Visible body and neck of a desktop robot, white, with ball shoulders. Heights from the desk, front -y, angles from +x.
- Waist deck: seats at 57, rim radius 46.3 up to 60, M3 screws on radius 43 at 25°, 155°, 270°.
- Head: spindle in two bearings, 25 x 32 x 4, undersides at 154.5 and 183; the head begins at 189. 20 N may push its top, at 234.
- Drive arm below the neck: 12 wide, underside at 137; its top slopes from 151.5 at radius 13.5 to 144 at its end, radius 21. It must stop at ±65° from front under 1 N m.
- Servo bracket: M3 screws at x = ±11.5, y = 22, height 133, in 9.2 mm sockets.
- Chest plate, about 93 x 72, leaning back 12° about y = -41.5, height 122: four screws from behind at ±22 across, 21 up and 24 down, seats 12.5 deep; display board 34.5 x 57, centred 4 down.
- Back cover 64 x 64 at height 100; M3 at x = ±26, heights 94 and 115, y = 38.
- Within a 140 mm circle. 50 a year.

A joint between neck and shoulders would sit where the push on the head bends most, so body and neck are one PETG print. It is printed upright; its sparse supports leave by the open bottom. The wall is 2.4 mm.

The neck is 38 mm outside, which leaves about 3 mm round the bearings. At its root 20 N x 81 mm / 2,500 mm³ = 0.65 MPa, against 10 MPa across the layers. The 2.4 mm crown that it stands on bends more: round radius 19 it takes up to 1,620 N mm / (π x 19 mm) = 27 N mm per mm, and 6 x 27 N / (2.4 mm)² = 28 MPa, along the layers, where printed PETG bears about 40. That leaves out the help of the crown's dome and of the bosses under it. Each bearing goes in from its own end against a shoulder. Eight ribs in each seat crush by 0.08 mm on the diameter, since a print can't hold a bearing fit. The lower mouth flares to 34 mm to clear the drive arm.

Two blocks under the neck meet the arm flat at ±65°; the force acts 18 mm from the axis, so they take 1 N m / 18 mm = 56 N.

Bosses and lugs for deck, bracket and cover hold heat-set inserts. The chest lugs have plain holes, as their screws come from behind. Around the display's board the opening has 0.6 mm of room.

CAD program (FreeCAD, mm):

```python
"""Torso."""

import math
import FreeCAD as App
import Part
from FreeCAD import Vector

WALL = 2.4
PLATE = 2.5
RUN, PUSH, GLUE, LEAD_IN = 0.3, 0.2, 0.1, 0.5  # play a side, and the chamfer that leads in
BOSS_D = 8.8
INSERT_D = 4
INSERT_HOLE = 6.5
M3_CLEAR = 3.4
WAIST_R = 49
TORSO_Z = 57
RING_BORE = WAIST_R - PLATE
TORSO_CIRCLE, TORSO_ANGLES = 43, (25, 155, 270)  # uneven, so that the torso fits one way
DECK_RIM = 3
HEAD_RANGE = 60
OVERRUN = 5
TAB_T = 2
SERVO_PLATE = 6
TORSO_ROWS = [(TORSO_Z, 50, 49.5, 49.5, 2), (76, 55, 49, 51, 2.2), (104, 56, 42.5, 49, 2.6), (130, 53, 36.5, 42, 2.8), (152, 41, 33, 35, 2.7)]
CROWN_Z, CROWN_R, CROWN_BLEND = 153.5, 130, 19
SHOULDER_X, SHOULDER_Z, SHOULDER_R, SHOULDER_DEEP, SHOULDER_BLEND = 40, 128.5, 22.3, 1.1, 8
FAN_Z, LEVEL_RINGS, FAN_RINGS, FAN_ANGLE, RING_POINTS = 108, 9, 24, 76, 56  # the loft's sections
HATCH_W, HATCH_H, HATCH_Z, HATCH_R, HATCH_SEAT = 64, 64, 100, 7, 38
HATCH_SCREWS = [(x, HATCH_Z - z) for x in (-26, 26) for z in (94, 115)]  # centred above its middle, so that the cover fits one way
CHEST_Y, CHEST_Z, CHEST_LEAN, CHEST_FOCUS = -41.5, 122, 12, 70
SHIELD = [(0, 28.3), (13.5, 28.6), (25.5, 30), (36, 32.7), (44, 33.8), (50, 31.8), (53, 27), (52, 21.5), (48, 14.5),
          (44.8, 7.5), (43.3, -2), (41.2, -11.5), (36.7, -21.7), (29.7, -30), (21, -36.3), (11, -40.5), (0, -42)]
LAP = 1
LCD_W = 34.5
LCD_H = 57
LCD_Y = -4
LCD_CORNER = 2
LCD_ROOM = 0.6
CHEST_SCREWS, CHEST_SEAT, CHEST_LUG_T = [(x, y) for y in (-24, 21) for x in (-22, 22)], -12.5, 3.5  # in line with the hatch
NECK_D, NECK_FOOT, NECK_GAP, BEARING_LEDGE = 38, 149, 0.5, 1
BEARING_D = 32
BEARING_W = 4
CRUSH_RIBS, CRUSH_W, CRUSH_H, CRUSH = 8, 1.5, 0.25, 0.08  # the bearings sit on low ribs, which give as far as a print's size scatters
SEAT_D = BEARING_D - CRUSH
UPPER_BEARING_Z = 183
SPINDLE_Z = 154
END_PLAY = 0.5
LOWER_BEARING_Z = SPINDLE_Z + END_PLAY
ARM_W = 12
ARM_REACH = 21
STOP_Z = 141
STOP_R = 17
STOP_L = 10
NECK_SERVO_Z = 125
BRACKET_Z = NECK_SERVO_Z + TAB_T
HANGERS = [(-11.5, 22), (11.5, 22)]
HANGER_Z = BRACKET_Z + SERVO_PLATE
HEAD_H = 45
HEAD_Z = 211.5
HEAD_BOTTOM = HEAD_Z - HEAD_H / 2
ORIGIN, AXIS_Z = Vector(0, 0, 0), Vector(0, 0, 1)
CHEST = App.Placement(Vector(0, CHEST_Y, CHEST_Z), App.Rotation(Vector(1, 0, 0), 90 - CHEST_LEAN))


def polar(radius, angle):
    return radius * math.cos(math.radians(angle)), radius * math.sin(math.radians(angle))


def facing_back(y, z=0):
    """A placement whose Z axis points to the robot's back."""
    return App.Placement(Vector(0, y, z), App.Rotation(Vector(1, 0, 0), -90))


def turned(profile):
    """A solid of revolution about Z from (radius, height) corners."""
    points = [Vector(r, 0, z) for r, z in profile]
    return Part.Face(Part.makePolygon(points + points[:1])).revolve(ORIGIN, AXIS_Z, 360)


def slot(center, point, width):
    """A slot's face from its middle and the centre of one end."""
    center, point = Vector(*center, 0), Vector(*point, 0)
    far = center * 2 - point
    along = (point - center).normalize() * (width / 2)
    side = Vector(-along.y, along.x, 0)
    return Part.Face(Part.Wire([
        Part.LineSegment(far + side, point + side).toShape(),
        Part.Arc(point + side, point + along, point - side).toShape(),
        Part.LineSegment(point - side, far - side).toShape(),
        Part.Arc(far - side, far - along, far + side).toShape(),
    ]))


def rounded_block(width, height, radius, depth):
    """A block centred on Z, with its upright edges rounded."""
    box = Part.makeBox(width, height, depth, Vector(-width / 2, -height / 2, 0))
    return box.makeFillet(radius, [e for e in box.Edges if e.BoundBox.ZLength > depth / 2])


def closed_spline(points, **options):
    curve = Part.BSplineCurve()
    curve.interpolate(Points=points, PeriodicFlag=True, **options)
    return curve.toShape()


def flutes(inner_r, z, height):
    """What is cut from a bearing's seat to leave its ribs."""
    foot = Vector(0, 0, z)
    ring = Part.makeCylinder(inner_r + CRUSH_H + GLUE, height, foot).cut(Part.makeCylinder(inner_r, height, foot))
    rib = Part.makeBox(CRUSH_W, CRUSH_W, height, Vector(inner_r - CRUSH_W / 2, -CRUSH_W / 2, z))
    ribs = [rib.rotated(ORIGIN, AXIS_Z, 360 * k / CRUSH_RIBS) for k in range(CRUSH_RIBS)]
    return ring.cut(ribs).rotated(ORIGIN, AXIS_Z, 180 / CRUSH_RIBS)


def blend(a, b, width):
    """The lesser of two distances, rounded where they are near each other."""
    return min(a, b) - max(width - abs(a - b), 0) ** 3 / (6 * width ** 2)


def torso_row(z):
    """Half width, front, back and fullness at any height, on a curve through the rows."""
    z = min(z, CROWN_Z + 5)
    shares = [math.prod((z - b[0]) / (a[0] - b[0]) for b in TORSO_ROWS if b is not a) for a in TORSO_ROWS]
    return [sum(s * row[i] for s, row in zip(shares, TORSO_ROWS)) for i in range(1, 5)]


def off_torso(x, y, z, grow):
    """How far a point lies outside the torso: a barrel under a domed crown, blended with two ball shoulders."""
    half, front, back, n = torso_row(z)
    barrel = ((abs(x / (half + grow)) ** n + abs(y / ((back if y > 0 else front) + grow)) ** n) ** (1 / n) - 1) * TORSO_ROWS[2][2]
    crown = z - CROWN_Z - grow + (x * x + y * y) / (2 * CROWN_R)
    shoulder = math.hypot(abs(x) - SHOULDER_X, y / SHOULDER_DEEP, z - SHOULDER_Z) - SHOULDER_R - grow
    return blend(-blend(-barrel, -crown, CROWN_BLEND), shoulder, SHOULDER_BLEND)


def on_torso(start, way, grow):
    """Where a ray from inside leaves the torso's skin."""
    near, far = 0, 100
    while far - near > 1e-8:
        mid = (near + far) / 2
        near, far = (mid, far) if off_torso(*(s + mid * w for s, w in zip(start, way)), grow) < 0 else (near, mid)
    return Vector(*(s + near * w for s, w in zip(start, way)))


def torso_skin(grow=0):
    """The torso as one solid, grown or shrunk all round: level sections up to the chest, then a fan of them over the shoulders."""
    foot = TORSO_Z - bool(grow)
    rings = [(foot + (FAN_Z - foot) * k / LEVEL_RINGS, 0) for k in range(LEVEL_RINGS)]
    rings += [(FAN_Z, FAN_ANGLE * (k / FAN_RINGS) ** 0.85) for k in range(FAN_RINGS + 1)]
    sections = []
    for z, rise in rings:
        out, up = polar(1, rise)
        points = [on_torso((0, 0, z), (*polar(out, 90 + 360 * k / RING_POINTS), up), grow) for k in range(RING_POINTS)]
        sections.append(Part.Wire(closed_spline(points, Parameters=[float(k) for k in range(RING_POINTS + 1)])))
    return Part.makeLoft(sections, True, False, False, 8)


def shield_line(inset=0):
    """Points round the middle of the chest plate's rim, or further in."""
    points = SHIELD + [(-x, y) for x, y in SHIELD[-2:0:-1]]
    line = closed_spline([Vector(x, y, 0) for x, y in points])
    places = [line.getParameterByLength(line.Length * k / 72) for k in range(72)]
    return [line.valueAt(u) + line.tangentAt(u).cross(AXIS_Z) * inset for u in places]


def shield_cone(inset):
    """The shield's outline, drawn in toward a point behind the chest, so that it meets the skin squarely all round."""
    rim = shield_line(inset)
    ends = [[p * (1 + z / CHEST_FOCUS) + Vector(0, 0, z) for p in rim] for z in (-CHEST_FOCUS / 2, 10)]
    return Part.makeLoft([Part.Wire(closed_spline(points)) for points in ends], True, True)


def hatch_block(grow):
    block = rounded_block(HATCH_W + 2 * grow, HATCH_H + 2 * grow, HATCH_R + grow, 30)
    return block.transformed(facing_back(HATCH_SEAT - 10, HATCH_Z).toMatrix())


top, seat, ledge = HEAD_BOTTOM - NECK_GAP, SEAT_D / 2, BEARING_D / 2 - BEARING_LEDGE
chest = CHEST.toMatrix()
hatch = facing_back(HATCH_SEAT, HATCH_Z).toMatrix()

torso = torso_skin().cut(torso_skin(-WALL))
torso = torso.cut(shield_cone(LAP).transformed(chest))

# Room in the opening for the chest plate's bosses and the display's board
room = rounded_block(LCD_W + 2 * LCD_ROOM, LCD_H + 2 * LCD_ROOM, LCD_CORNER + LCD_ROOM, -CHEST_SEAT)
room = room.translated(Vector(0, LCD_Y, CHEST_SEAT))
room = room.fuse([Part.makeCylinder(BOSS_D / 2 + RUN, -CHEST_SEAT, Vector(x, y, CHEST_SEAT)) for x, y in CHEST_SCREWS]).removeSplitter()
torso = torso.cut(room.transformed(chest))
torso = torso.cut(hatch_block(RUN))

# What grows from the wall inside
ring = turned([(RING_BORE + LEAD_IN, TORSO_Z), (WAIST_R + 5, TORSO_Z), (WAIST_R + 5, TORSO_Z + DECK_RIM), (RING_BORE, TORSO_Z + DECK_RIM), (RING_BORE, TORSO_Z + LEAD_IN)])
ring = ring.rotated(ORIGIN, AXIS_Z, TORSO_ANGLES[-1])  # its seam lies in a boss
growths = []
for angle in TORSO_ANGLES:
    boss = slot(polar(TORSO_CIRCLE + 6, angle), polar(TORSO_CIRCLE, angle), BOSS_D).extrude(Vector(0, 0, INSERT_HOLE + WALL))
    growths.append(boss.translated(Vector(0, 0, TORSO_Z)))

# Two blocks under the neck, which the drive arm meets flat
for side in (-1, 1):
    face, heel = side * ARM_W / 2, side * (ARM_W / 2 + STOP_L)
    corners = [Vector(face, -ARM_REACH, STOP_Z), Vector(heel, -abs(heel), STOP_Z), Vector(face, -abs(face), STOP_Z)]
    block = Part.Face(Part.makePolygon(corners + corners[:1])).extrude(Vector(0, 0, CROWN_Z - STOP_Z))
    block = block.cut(Part.makeCylinder(STOP_R, CROWN_Z - STOP_Z, Vector(0, 0, STOP_Z)))
    growths.append(block.rotated(ORIGIN, AXIS_Z, side * (HEAD_RANGE + OVERRUN)))

# Bosses for the servo bracket, and lugs for back cover and chest plate
for x, y in HANGERS:
    growths.append(Part.makeCylinder(BOSS_D / 2, CROWN_Z - HANGER_Z, Vector(x, y, HANGER_Z)))
for x, y in HATCH_SCREWS:
    lug = slot((x + math.copysign(14, x), y), (x, y), BOSS_D).extrude(Vector(0, 0, -INSERT_HOLE))
    middle = math.copysign(HATCH_W / 2 + RUN + GLUE + 6, x)
    stem = Part.makeBox(12, BOSS_D, INSERT_HOLE, Vector(middle - 6, y - BOSS_D / 2, 0))
    growths += [lug.transformed(hatch), stem.transformed(hatch)]
for x, y in CHEST_SCREWS:
    lug = slot((x, y + 7) if y > 0 else (x + math.copysign(14, x), y), (x, y), BOSS_D).extrude(Vector(0, 0, CHEST_LUG_T))
    lug = lug.cut(Part.makeCylinder(M3_CLEAR / 2 + PUSH, CHEST_LUG_T, Vector(x, y, 0)))
    growths.append(lug.translated(Vector(0, 0, CHEST_SEAT - CHEST_LUG_T)).transformed(chest))
inside = ring.fuse(growths).common(torso_skin(-WALL / 2))

# The neck, with a seat and a shoulder for a 6705 bearing from each end; its lower mouth flares to clear the drive arm
neck = Part.makeCylinder(NECK_D / 2, top - NECK_FOOT, Vector(0, 0, NECK_FOOT))
torso = torso.fuse([inside, neck]).removeSplitter()
torso = torso.cut(turned([(0, NECK_FOOT), (STOP_R, NECK_FOOT), (seat + RUN, NECK_FOOT + STOP_R - seat - RUN),
                          (seat + RUN, LOWER_BEARING_Z - LEAD_IN), (seat, LOWER_BEARING_Z), (seat, LOWER_BEARING_Z + BEARING_W),
                          (ledge, LOWER_BEARING_Z + BEARING_W), (ledge, UPPER_BEARING_Z), (seat, UPPER_BEARING_Z), (seat, top - LEAD_IN), (seat + LEAD_IN, top), (0, top)]))
torso = torso.cut(flutes(seat - GLUE, NECK_FOOT, LOWER_BEARING_Z + BEARING_W - NECK_FOOT))
torso = torso.cut(flutes(seat - GLUE, UPPER_BEARING_Z, top - UPPER_BEARING_Z))

places = [Vector(*polar(TORSO_CIRCLE, a), TORSO_Z) for a in TORSO_ANGLES] + [Vector(x, y, HANGER_Z) for x, y in HANGERS]
holes = [Part.makeCylinder(INSERT_D / 2, INSERT_HOLE, place) for place in places]
holes += [Part.makeCylinder(INSERT_D / 2, INSERT_HOLE, Vector(x, y, -INSERT_HOLE)).transformed(hatch) for x, y in HATCH_SCREWS]
torso = torso.cut(holes)

result = torso
Part.show(result)
```
